Ten joints of a lifting robot, in its chassis hinge and scissor lift, are to share one pin. Each joint has two fixed plates with a moving part between them.

Measured from the outer plate's outside face:

- outer plate, 19 to 22 mm thick, bored 25 mm;
- moving bush, bore 25.02, from about 22 to 42 in the worst-loaded joint;
- inner plate from 49 to 64 there, bored 25 mm, with shims up to 66.2 behind it.

Requirements:

- Carry 28 kN across the bush, while it rocks through up to 37 degrees.
- Turn in the bush only, never in the plates.
- Go in from the outer side, stay put in both directions and come out for service.
- 3000 a year.

The worst joint bends the pin between supports about 47 mm apart. That gives some 330 N m, or 215 MPa in a 25 mm pin, so I use pre-hardened 42CrMo4. It is turned from bar, then ground where the bush runs.

The first 12 mm under the head measure 25.035, a press fit in the outer plate that stops the pin turning. The rest is 24.96 and slides through the bush and the inner plate. The short seat lets the pin enter by hand for most of its length and shortens the pull on removal.

A head 30 mm across and 4 high stops it going through. At the other end a groove for a standard 25 x 1.2 circlip starts 66.5 mm from the head, just beyond the deepest shim. A chamfered end leads it in.

CAD program (build123d, mm):

```python
"""Pivot pin."""

from functools import cache
from build123d import *

CUT = Mode.SUBTRACT
PITCH = {3: 0.5, 4: 0.7, 5: 0.8, 6: 1.0, 8: 1.25, 10: 1.5, 12: 1.75}
PIN_D = 25
PIN_FIT = 0.04
PRESS_FIT = 0.035
WELD_PLAY = 0.5
FLANGE_T = 4
BAR = 20
CHEEK_X = 201  # inner face of the lift's cheeks and of the hinge tongues
FORK_IN, FORK_OUT = CHEEK_X - BAR, CHEEK_X + 2 * BAR + FLANGE_T + 2 * WELD_PLAY
FORK_GRIP = FORK_OUT - FORK_IN


def profile(points):
    """A flat face through corners (u, v) or (u, v, radius)."""
    turn = sum(a[0] * b[1] - a[1] * b[0] for a, b in zip(points, [*points[1:], points[0]]))
    with BuildSketch(mode=Mode.PRIVATE) as outline:
        Polygon(*[p[:2] for p in (points if turn > 0 else points[::-1])], align=None)
        for u, v, radius in (p for p in points if len(p) > 2):
            fillet(outline.vertices().sort_by_distance((u, v, 0))[0], radius)
    return outline.face()


def turned(points, mode=Mode.ADD):
    """A body of revolution about z through (diameter, z)."""
    return revolve(Plane.XZ * profile([(d / 2, z) for d, z in points]), Axis.Z, mode=mode)


def drill(rows):
    """Cuts rows of holes. A blind thread has three pitches of core hole beyond it."""
    cutters = []
    for row in rows:
        side = [(row.sink, 0), (row.d, (row.sink - row.d) / 2)] if row.sink else [(row.d, 0)]
        side.append((row.d, row.depth))
        if row.kind == "tap" and row.blind:
            side += [(row.d - PITCH[row.d], row.depth), (row.d - PITCH[row.d], row.depth + 3 * PITCH[row.d])]
        cutter = turned([(0, 0), *side, (0, side[-1][1])], Mode.PRIVATE)
        cutters += [Plane(p, z_dir=row.along).location * cutter for p in row.at]
    if cutters:
        add(cutters, mode=CUT)


def round_piece(points, holes=()):
    with BuildPart() as piece:
        turned(points)
        drill(holes)
    return piece.part


SHAFT = PIN_D - PIN_FIT  # 25 f7
CLIP_D, CLIP_T = 23.9, 1.2  # groove for DIN 471 25 x 1.2


def clip_end(z):
    return [(SHAFT, z), (CLIP_D, z), (CLIP_D, z + CLIP_T + 0.1), (SHAFT, z + CLIP_T + 0.1), (SHAFT, z + 3), (SHAFT - 1.6, z + 3.8), (0, z + 3.8)]


PIVOT_GRIP = FORK_GRIP + 3 * WELD_PLAY
PIN_HEAD = [(0, -4), (29, -4), (30, -3.5), (30, 0)]


def tight_pin(seat, grip):
    """A headed pin whose press seat keeps it from turning."""
    return [*PIN_HEAD, (PIN_D + PRESS_FIT, 0), (PIN_D + PRESS_FIT, seat), (SHAFT, seat + 0.5), *clip_end(grip)]


PIVOT_PIN = tight_pin(12, PIVOT_GRIP)


@cache
def make_pivot_pin():
    return round_piece(PIVOT_PIN)


result = make_pivot_pin()
```
